Each of a mower's two drive motors enters the main housing through an opening that must stay tight against hose water. This seal lies between the drive's flange and the housing. Datum: motor axis, mm.

- Flange: 78×54, corners R5.5, flat, with a central opening about 50×45.
- Housing: a rim 76×52 outside and only 2.8 wide. In each corner its land reaches 5.7 from the screw's centre.
- Four hard collars, Ø7, at ±33.5,±21.5, hold the faces 2 apart. The screws run through them.
- The Ø42 motor passes through the middle during assembly.
- Outdoor temperatures, wet grass; opened only for repair.
- 200,000 a year.

With the gap fixed at 2 mm by the collars, thickness sets the squeeze. A 3 mm sheet of closed-cell EPDM foam is pressed by a third. It follows a moulded rim at low force, and water cannot soak through it.

The outline matches the flange at 78 × 54 mm, so it covers the rim with 1 mm over on each side. At the corners it is notched to 3.7 mm radius round the collars. That clears each by 0.2 mm and leaves 2 mm of land sealed inside it, so the screw holes lie outside the seal.

The bore is 46 mm. It passes the motor with 2 mm all round, and its edge still reaches 0.2 mm inside the rim where the frame is narrowest.

The part is a flat outline with one hole, cut in one stroke by a steel-rule die.

The part in FreeCAD (millimetres):

```python
"""Housing gasket."""

import math

import FreeCAD as App
import Part
from FreeCAD import Vector

FRAME_SCREW = (33.5, 21.5)
GASKET_T = 3
SPACER_D = 7
GASKET_NOTCH = SPACER_D / 2 + 0.2
HOUSING = (78, 54)
MOTOR_D = 42


def gasket_outline():
    """(x, y, radius) corners of the housing's gasket, which is notched round the four collars."""
    (x, y), (notch_x, notch_y) = (v / 2 for v in HOUSING), (v - GASKET_NOTCH for v in FRAME_SCREW)
    quarter = [(x, notch_y, 1), (notch_x, notch_y, GASKET_NOTCH), (notch_x, y, 1)]
    half = quarter + [(-u, v, r) for u, v, r in quarter[::-1]]
    return half + [(-u, -v, r) for u, v, r in half]


def rounded_outline(corners):
    """Closed wire through right-angled (x, y, radius) corners, each rounded to its radius."""
    points = [Vector(x, y, 0) for x, y, _ in corners]
    arcs = []
    for i, (_, _, radius) in enumerate(corners):
        point = points[i]
        back = (points[i - 1] - point).normalize() * radius
        ahead = (points[(i + 1) % len(points)] - point).normalize() * radius
        middle = point + (back + ahead) * (1 - math.sqrt(0.5))
        arcs.append((point + back, middle, point + ahead))

    edges = []
    for arc, following in zip(arcs, arcs[1:] + arcs[:1]):
        edges.append(Part.Arc(*arc).toShape())
        edges.append(Part.LineSegment(arc[2], following[0]).toShape())
    return Part.Wire(edges)


plan = Part.Face(rounded_outline(gasket_outline()))
gasket = plan.extrude(Vector(0, 0, GASKET_T))
gasket = gasket.cut(Part.makeCylinder(MOTOR_D / 2 + 2, GASKET_T + 2, Vector(0, 0, -1)))

result = gasket
Part.show(result)
```
